- Small air-valve slide that joins one of two outer ports to a middle exhaust port and leaves the other open to supply air.
- Datum: the steel face it slides on, at mid-travel; x along the travel.
- Ports: 3 mm holes at x = -11, 0 and 11. One outer port must be fed before the other is vented.
- Two 5 mm pins push it, axis 3 mm above the face. Each has a groove, 3 mm in diameter, from x = 15.85 to 18.65, and its mirror image. The pins are fitted first; the slide drops on from above.
- Travel 7.5 mm each way, stopped by cavity walls at x = ±26.
- A fixed rib 10.3 mm above the face; other moving parts beyond 6 mm to the side.
- Supply air, 7 bar, surrounds it and presses it down. Light grease, no oiler.
- 5,000 a year.

It slides on steel with only light grease, which suits acetal. It is injection moulded, and its face is lapped flat afterwards.

The foot has a hollow 18 mm long and 3.6 wide. At either end of travel the hollow spans the exhaust and one outer port, while the other port lies open. At mid-travel each end of the hollow is still 0.5 mm short of its port, and the foot is slightly too short to cover the ports' outer edges. So both are fed there, and one vents only after another half millimetre.

A beam 2.5 mm thick along the top carries a 2.5 mm fork at each end, open below to drop over the pin's groove. The forks end at x = ±18.5, so they reach the cavity walls after exactly 7.5 mm. At 10 mm high the slide has 0.3 mm under the rib: free to move, but unable to lift off the pins.

The part in CadQuery (millimetres):

```python
"""Pilot slide. A hollow foot on a beam whose forks sit in the pins' grooves. It feeds one outer port before it vents the other.."""

import cadquery as cq

FLOOR_Z = 28.2
CAVITY_L = 52
PLATE_T = 3.8
PLATE_Z = FLOOR_Z + PLATE_T
PILOT_D = 3
PILOT_PITCH = 11
PILOT_LAP = 0.5
PILOT_TRAVEL = 15
PIN_Z = 35
PILOT_END, PILOT_FORK_T, PILOT_H = (CAVITY_L - PILOT_TRAVEL) / 2, 2.5, 10

stock = 0

length = 2 * (PILOT_PITCH - PILOT_LAP) - PILOT_D

beam = cq.Workplane("XY").workplane(offset=PILOT_H).rect(2 * PILOT_END, 6.6).extrude(-2.5)

foot = (
    cq.Workplane("XY")
    .workplane(offset=PILOT_H)
    .placeSketch(cq.Sketch().rect(length + 2 * PILOT_D + 0.5, 8.4).vertices().fillet(1.5))
    .extrude(-PILOT_H - stock, taper=1)
)
hollow = (
    cq.Workplane("XY")
    .workplane(offset=-stock)
    .placeSketch(cq.Sketch().rect(length, PILOT_D + 0.6).vertices().fillet(1))
    .extrude(PILOT_H - 2.5 + stock, taper=1)
)

forks = (
    cq.Workplane("XY")
    .workplane(offset=PILOT_H - 2.5)
    .rarray(2 * PILOT_END - PILOT_FORK_T, 1, 2, 1)
    .rect(PILOT_FORK_T, 6.6)
    .extrude(3.5 - PILOT_H, taper=0.6)
)
groove_top = PIN_Z - PLATE_Z + 2.2
notch = (
    cq.Workplane("YZ")
    .workplane(offset=PILOT_END - 2)
    .polyline([(-1.75, 0), (1.75, 0), (1.6, groove_top), (-1.6, groove_top)])
    .close()
    .extrude(2, both=True)
    .edges("|X and >Z")
    .fillet(1.2)
)

result = beam.union(foot).cut(hollow).union(forks).cut(notch).cut(notch.mirror("YZ"))
```
